Four controls sit in a row on the side of a welding machine's control box: speed, direction, start and emergency stop. They need a backing plate that sets them off from the grey box, so a welder finds them at a glance.

The box's wall is flat sheet steel, 1.5 mm thick, 300 mm long and about 140 mm wide where it is free. It has four 22.3 mm holes in line, 46 mm apart. The controls' heads are up to 30 mm across. Each has a 14 mm long thread that must also pass a 0.8 mm seal and take an 8 mm nut behind the wall. Water must not get in round the controls. Expect gloves, dust and wiping down. We need 60 a year.

The thread sets the thickness: 14 mm less nut, seal and wall leaves 3.7 mm at most. The plate only has to lie flat and be seen, so 1 mm is plenty. I choose aluminium 5052, which doesn't rust where the controls scratch its paint, and have it laser-cut and painted black and yellow.

Black all over would be wrong for the emergency stop, whose red button needs a yellow background. So the last 52 mm at the stop's end are yellow, across the full width and up to midway to the start button, and the rest is black. The plate fits either way round, so whoever fits it must put the yellow end at the stop.

The four holes are 22.3 mm at 46 mm pitch, like the wall's, so the controls clamp the plate as well. Each seal lies on the plate's smooth face under the control's head. Adhesive on the back holds the plate while the controls go in and closes the joint behind it.

At 196 × 56 mm it shows 13 mm of paint beside the widest heads and 14 mm beyond the end ones. Corners of 5 mm radius don't snag gloves.

CAD program (CadQuery, mm):

```python
"""Switch plate."""

import cadquery as cq

OPERATOR_HOLE = 22.3
SWITCH_PLATE_W = 56
SWITCH_PLATE_L = 196
SWITCH_PLATE_T = 1
OPERATORS = (69, 23, -23, -69)  # speed, direction, start, emergency stop; the front is painted yellow from x = -98 to -46, and black elsewhere
radius = 5

result = (
    cq.Workplane("XY")
    .rect(SWITCH_PLATE_L, SWITCH_PLATE_W)
    .extrude(SWITCH_PLATE_T)
    .edges("|Z")
    .fillet(radius)
    .cut(
        cq.Workplane("XY")
        .pushPoints([(x, 0) for x in OPERATORS])
        .circle(OPERATOR_HOLE / 2)
        .extrude(SWITCH_PLATE_T)
    )
)
```
